A solenoid pushes a plunger into a notched ring to hold a lathe turret while it locks. This guide carries plunger, solenoid and switch. Heights are from the housing floor it stands on.

- Housing: 24 mm bore down to -14 mm; M5 threads 21.5 mm either side. A 4 mm plate on the floor must be centred and clamped.
- Plunger: 13.9 mm square with 4 mm corner radii for 32 mm from its tip, then 18 mm round, with a 26 mm head. Its tip moves from -16 to -23 mm and must stop there.
- Side force on the plunger: 2.8 kN at -20 mm.
- Return spring round the plunger: 22 mm outside.
- Solenoid: 50 mm body, M30 x 1.5 nose 8 mm long, ending at +31 mm.
- Switch: M8 x 1, facing the head at +23 mm.
- Room above the plate: 58 mm diameter.
- Gear oil; 500 a year.

The side force acts low on the plunger, so the guide must support it close to the ring. Its 23.97 mm nose is 18 mm long, passes plate and housing and ends at -14 mm, only 6 mm above the force.

- **Square hole, 14 mm.** It leaves 0.05 mm a side and keeps the plunger from turning. The wall is still 3.5 mm at the corners.
- **Hole length, 23 mm.** Its upper end lies at +9 mm. The plunger's round part lands there when the tip reaches -23 mm.
- **Upper bore, 28.5 mm.** It clears spring and head, and is also the core size for the solenoid's M30 x 1.5 thread.
- **Body, 56 mm diameter and 35 mm long.** Its lower face clamps the plate. The solenoid covers the two M5 screws, so their heads are sunk 5.5 mm deep.
- **Radial M8 x 1 hole.** The switch screws in to face the head.

The guide is turned from 42CrMo4, with the square milled, and nitrided because the plunger slides in it.

The model, in CadQuery:

```python
"""Plunger guide. Z = 0 is the lower end of its nose, 14 mm below the housing floor.

WELL_FLOOR and GUIDE_R are the distances of that floor and that end from the turret's axis.
"""

import cadquery as cq

EDGE = 0.5
CLEAR = {4: 4.5, 5: 5.5, 6: 6.6, 8: 9}
COUNTERBORE = {5: (10, 5.5), 6: (11, 6.5), 8: (14, 8.5)}

WELL_FLOOR = 85
GUIDE_R, GUIDE_D, GUIDE_FLOOR, GUIDE_L, SOLENOID_NOSE = 71, 24, 23, 53, (30, 11)  # M30 x 1.5, depth
BLADE_HOLE = (14, 14, 3.5)
SWITCH_PLATE_T = 4
GUIDE_SCREWS = [(0, -21.5), (0, 21.5)]

shoulder = WELL_FLOOR + SWITCH_PLATE_T - GUIDE_R

spigot = cq.Workplane("XY").circle((GUIDE_D - 0.03) / 2).extrude(shoulder).faces("<Z").edges().chamfer(EDGE)
head = (
    cq.Workplane("XY", origin=(0, 0, shoulder))
    .circle(56 / 2)
    .extrude(GUIDE_L - shoulder)
    .edges("%CIRCLE")
    .chamfer(EDGE)
)

blade_hole = (
    cq.Workplane("XY")
    .rect(BLADE_HOLE[0], BLADE_HOLE[1])
    .extrude(GUIDE_FLOOR)
    .edges("|Z")
    .fillet(BLADE_HOLE[2])
)
stop_switch = (
    cq.Workplane("YZ", origin=(28, 0, 37))
    .circle(8 / 2)
    .extrude(-20)
    .rotate((0, 0, 0), (0, 0, 1), -30)
)

result = (
    spigot.union(head)
    .faces(">Z")
    .workplane(origin=(0, 0, GUIDE_L))
    .cboreHole(28.5, *SOLENOID_NOSE, depth=GUIDE_L - GUIDE_FLOOR)
    .faces(">Z")
    .workplane(origin=(0, 0, GUIDE_L))
    .pushPoints(GUIDE_SCREWS)
    .cboreHole(CLEAR[5], *COUNTERBORE[5], depth=GUIDE_L)
    .cut(blade_hole)
    .cut(stop_switch)
)
```
